Design the clear bottle in which a soda maker carbonates water. Measure down from its mouth.

- It holds at least 0.6 L up to a visible fill line. A 9 mm gas tube reaches 108 mm down, and its tip must be 20 mm or more under the line.
- Holder: bore 39.4 mm, with 0.9 turn of an inward ridge, 1.8 mm high, 2.2 mm wide at its root and 1.2 mm at its crest, 4 mm pitch, starting 13.1 mm down. A shelf at 15 mm, in a 42.2 mm recess, stops the bottle.
- A rubber lip, 31.8 mm across when free, hangs 3.6 mm into the mouth and seals there.
- Foot cup: 76 mm outside, 72.8 mm inside, rim at 211 mm, floor at 255.4 mm in the middle, underside at 258 mm. Its 0.6 mm inward bead is at 215.5 mm. Two forks with 3.25 mm gaps, 32 mm off the axis, rise 11 mm from the underside and must turn with the bottle.
- Pressure: 11 bar in use, 22 bar without bursting. Cold drinking water.
- 100,000 a year.

Pressure sets the shape: a 76 mm cylinder with a curved shoulder and a domed bottom, left to the cup to stand on. I blow it in PET from a tube, with one mould. The PET isn't stretched, so I count on about 55 MPa and make the wall 2.3 mm. At 22 bar the hoop stress is 2.2 x 36.9 / 2.3 = 35 MPa. The tube's pinch seam crosses the dome, so burst and cycle tests come before release.

Blowing can't give an accurate inside, so the neck is bored to 31 mm where the lip seals. The outside carries a coarse ridge, two turns at 4 mm pitch, and a ring that lands on the holder's shelf.

The fill line is a raised arc 66 mm down, which gives 0.70 L and puts the gas tube's tip 42 mm under water. The heel steps in to take the cup flush and has a groove for its bead. Two keys, 3 mm thick, stand on the dome for the forks. They lie in the mould's parting plane, so they release freely.

CAD program (FreeCAD, mm):

```python
"""Bottle."""

import FreeCAD as App
import Part
from FreeCAD import Vector
from math import atan2, hypot, pi, radians, sqrt, tan

FINE_DRAFT = 0.6
BOTTLE_R, SHOULDER_TOP, SHOULDER_END, CUP_TOP = 38, 22, 84, 211
BOTTLE_WALL, NECK_BORE = 2.3, 31  # blown from a tube, not stretched from a preform: so the wall is thick, and the neck is bored for its seal
CUP_H = 47
CUP_WALL = 1.6
NECK_R, NECK_PITCH, NECK_TURNS, THREAD_AT, RING_R, RING_AT = 17.5, 4, 2, 11.5, 20.6, 15  # the seal lets go while the thread still holds
THREAD_H = 1.8
THREAD_ROOT = 2.2
THREAD_CREST = 1.2
DOME_H = 26
CUP_DISH = 1
BEAD_AT = 4.5
BEAD_H = 0.6
KEY_R = 32
KEY_T = 3
KEY_AT = 7
FILL_AT, FILL_ARC = 66, 40  # the line for 0.7 L, on the back
FLANK = (THREAD_ROOT - THREAD_CREST) / 2 / THREAD_H


def neck_thread(root, z, turns, sunk=0.36):
    """The bottle's ridge, sunk a little into its wall."""
    base, crest, wide, narrow = root - sunk, root + THREAD_H, THREAD_ROOT / 2 + sunk * FLANK, THREAD_CREST / 2
    helix = Part.makeHelix(NECK_PITCH, NECK_PITCH * turns, root)
    helix.translate(Vector(0, 0, z))
    profile = Part.makePolygon([
        Vector(base, 0, z - wide),
        Vector(crest, 0, z - narrow),
        Vector(crest, 0, z + narrow),
        Vector(base, 0, z + wide),
        Vector(base, 0, z - wide),
    ])
    return Part.Wire(helix).makePipeShell([profile], True, True)


def bottle_form(inset):
    """The bottle without its thread, as a solid, inset from its outside."""
    neck, ring, full, heel = NECK_R - inset, RING_R - 1.5 * inset, BOTTLE_R - inset, BOTTLE_R - CUP_WALL - 0.1 - inset
    centre, bead = DOME_H + CUP_DISH + CUP_WALL - CUP_TOP - CUP_H, -CUP_TOP - BEAD_AT
    dome = heel - (CUP_H - DOME_H) * tan(radians(FINE_DRAFT))
    bottom = Vector(0, 0, centre - DOME_H + inset)
    ellipse = Part.Ellipse(Vector(dome, 0, centre), bottom, Vector(0, 0, centre))
    side = Part.makePolygon([
        Vector(dome, 0, centre),
        Vector(heel, 0, bead - BEAD_H - inset / 3),
        Vector(heel - BEAD_H, 0, bead - inset / 3),
        Vector(heel - BEAD_H, 0, bead + 1.4),
        Vector(heel, 0, bead + 2.6),
        Vector(heel, 0, inset / 2 - CUP_TOP),
        Vector(full, 0, 2 + inset / 2 - CUP_TOP),
        Vector(full, 0, -SHOULDER_END),
    ])

    # the shoulder's arc leaves the side tangentially
    shoulder_top = -SHOULDER_TOP - inset / 3
    step, rise = full - neck, shoulder_top + SHOULDER_END
    half_chord = hypot(step, rise) / 2
    shoulder = Part.Arc(
        Vector(full, 0, -SHOULDER_END),
        Vector(full - half_chord * tan(atan2(step, rise) / 2), 0, half_chord - SHOULDER_END),
        Vector(neck, 0, shoulder_top),
    )

    top = Part.makePolygon([
        Vector(neck, 0, shoulder_top),
        Vector(neck, 0, -RING_AT - 6 + inset / 3),
        Vector(ring, 0, -RING_AT - 3 + inset / 4),
        Vector(ring, 0, -RING_AT - inset),
        Vector(neck, 0, -RING_AT - inset / 2),
        Vector(neck, 0, 0),
        Vector(0, 0, 0),
        bottom,
    ])
    outline = Part.Wire([ellipse.toShape(0, pi / 2)] + side.Edges + [shoulder.toShape()] + top.Edges)
    return Part.Face(outline).revolve(Vector(0, 0, 0), Vector(0, 0, 1), 360)


def blown_form():
    """The bottle's outside as a solid, with thread, keys and fill line."""
    step = BOTTLE_R - NECK_R
    shoulder_r = (step**2 + (SHOULDER_END - SHOULDER_TOP) ** 2) / (2 * step)
    wall = BOTTLE_R - shoulder_r + sqrt(shoulder_r**2 - (SHOULDER_END - FILL_AT) ** 2)
    fill_line = Part.makeTorus(wall - 0.6, 1, Vector(0, 0, -FILL_AT), Vector(0, 0, 1), 0, 360, FILL_ARC)
    fill_line.rotate(Vector(0, 0, 0), Vector(0, 0, 1), 90 - FILL_ARC / 2)
    foot = KEY_AT - CUP_TOP - CUP_H
    keys = Part.makeBox(KEY_T, 2 * KEY_R, DOME_H, Vector(-KEY_T / 2, -KEY_R, foot))
    foot_ends = [
        e for e in keys.Edges
        if e.CenterOfMass.z < foot + 0.1 and abs(e.CenterOfMass.y) > KEY_R - 0.1
    ]
    keys = keys.makeFillet(3, foot_ends)
    return (
        bottle_form(0)
        .fuse(fill_line)
        .fuse(keys)
        .fuse(neck_thread(NECK_R, -THREAD_AT, NECK_TURNS))
    )


bore = Part.makeCylinder(NECK_BORE / 2, SHOULDER_TOP + 3, Vector(0, 0, -SHOULDER_TOP - 3))

result = blown_form().cut(bottle_form(BOTTLE_WALL)).cut(bore)
Part.show(result)
```
